A patient's bare calf rests in a U-shaped aluminium shell. The pad between them has to protect the skin.

- Shell: 2 mm thick, 80 mm high and 132 mm wide inside. Its back is a half circle of 66 mm radius, from which both legs run 39 mm straight forward.
- Two rivet heads, 7 mm across and 2.4 mm high, stand inside one leg, 7 mm from its front edge and 14 mm above and below mid-height.
- Calves up to 110 mm wide must fit.
- Skin must not touch a metal edge or a rivet.
- The shell is bent by hand to suit the leg, and the pad has to follow.
- The same pad must serve left and right legs.
- 1,000 a year, two per machine.

The pad has to bend with the shell, so it is a flat strip of foam, die-cut and glued in. A moulded pad would fix the shape and need a tool.

At 5 mm thick it leaves 132 - 10 = 122 mm for the calf. It also buries the 2.4 mm rivet heads, which lie in two 8 mm holes, 2.6 mm below the pad's face.

The pad stands 4 mm past the shell's edges, so the skin meets foam before metal. That makes it 88 mm high. Only the shell's tongue for the height knob reaches further down; it and its nut stay behind the pad's face. Along its middle line it measures two straights of 43 mm and a half circle of 63.5 mm radius, about 285 mm.

The holes lie evenly about mid-height. Turned upside down, the same cut piece fits the other leg.

The model, in CadQuery:

```python
"""Calf pad. The rivets' heads lie sunk in its holes."""

import cadquery as cq

SIDES = -1, 1

CALF_T = 2
CALF_R = 68
CALF_H = 80
CALF_X = 14
CALF_EDGE = -25
CALF_PAD_T = 5
CALF_PAD_LIP = 4

CALF_RIVETS = [(CALF_EDGE + 7, side * 14) for side in SIDES]

outer, edge = CALF_R - CALF_T, CALF_EDGE - CALF_PAD_LIP
inner = outer - CALF_PAD_T

pad = (
    cq.Workplane("XY")
    .moveTo(edge, -outer)
    .lineTo(CALF_X, -outer)
    .threePointArc((CALF_X + outer, 0), (CALF_X, outer))
    .lineTo(edge, outer)
    .lineTo(edge, inner)
    .lineTo(CALF_X, inner)
    .threePointArc((CALF_X + inner, 0), (CALF_X, -inner))
    .lineTo(edge, -inner)
    .close()
    .extrude(CALF_H / 2 + CALF_PAD_LIP, both=True)
)
rivet_holes = cq.Workplane("XZ").pushPoints(CALF_RIVETS).circle(8 / 2).extrude(CALF_R)

result = pad.cut(rivet_holes)
```
